Each side of a robot's base carries a bolted-on pocket for a lift truck's fork. This part joins the pocket's floor plate to the base.

1. The base offers two round bosses, 30 mm across and 150 mm apart, with M12 threads 18.5 mm deep. Their centres lie 28 mm above the plate's underside.
2. The floor plate is S235, 6 mm thick. It runs from 121 mm on one side of the bosses' midpoint to 75 mm on the other, and is to be welded on.
3. The fork lifts with 2 kN on each side (half of a 202 kg robot, doubled for shocks), 75 mm out from the boss faces.
4. A turning lug passes 59 mm above the plate's underside.
5. It is used outdoors at times.

800 are needed a year.

The lift tries to tip the pocket about the tops of the bosses: 2 kN × 75 mm = 150 N m. With 15 mm from screw to boss edge, the two M12 screws share 10 kN, which is light for them.

A flat bar of S235 is enough and welds well to the plate. It is laser-cut, 190 × 58 × 10 mm, with its holes in the same cut, and painted after welding. If only 120 mm of its length bends, the stress is 150,000 / (120 × 10² / 6) = 75 MPa.

The holes are 13.5 mm, 150 mm apart and 7 mm above the bar's middle, so its lower edge lies 8 mm below the plate's underside. The length leaves 20 mm beyond each hole's centre and a 170 mm weld along the plate. With its top 50 mm above the plate's underside, the bar stays 9 mm under the lug. The corners are rounded to 3 mm.

A bar that ended level with the plate's underside would leave no corner there for a fillet, and the lift opens the joint from below. One fillet on top, with a 4 mm throat, would be bent about its root by 2 kN × 65 mm = 130 N m, to 130,000 / (170 × 4² / 6) = 287 MPa, where S235 yields at 235 MPa. So the bar reaches 8 mm lower, enough for the 5.7 mm leg of such a fillet, and is welded both above and below the plate. Two such fillets, 6 mm apart, carry 130,000 / (6 × 170 × 4) = 32 MPa.

The model, in CadQuery:

```python
"""Pocket bar, laid flat: y points up on the robot, the origin is midway between the bar's ends, 25 mm above the plate's underside, and the side on the bosses is z = 0."""

import cadquery as cq

CLEAR = {3: 3.4, 4: 4.5, 5: 5.5, 6: 6.6, 8: 9, 10: 11, 12: 13.5, 16: 18}

FORK_BOSS_X = 75
FORK_BOSS_Z = 228
POCKET_Z = 200
BAR_L, BAR_H, BAR_T = 190, 50, 10  # its height counts from the plate's underside
BAR_DROP = 8  # it reaches so far below the plate, for the lower fillet

result = (
    cq.Workplane("XY", origin=(0, -BAR_DROP / 2, 0))
    .rect(BAR_L, BAR_H + BAR_DROP)
    .extrude(BAR_T)
    .edges("|Z")
    .fillet(3)
    .faces(">Z")
    .workplane(origin=(0, 0, BAR_T))
    .pushPoints([(x, FORK_BOSS_Z - POCKET_Z - BAR_H / 2) for x in (-FORK_BOSS_X, FORK_BOSS_X)])
    .hole(CLEAR[12])
)
```
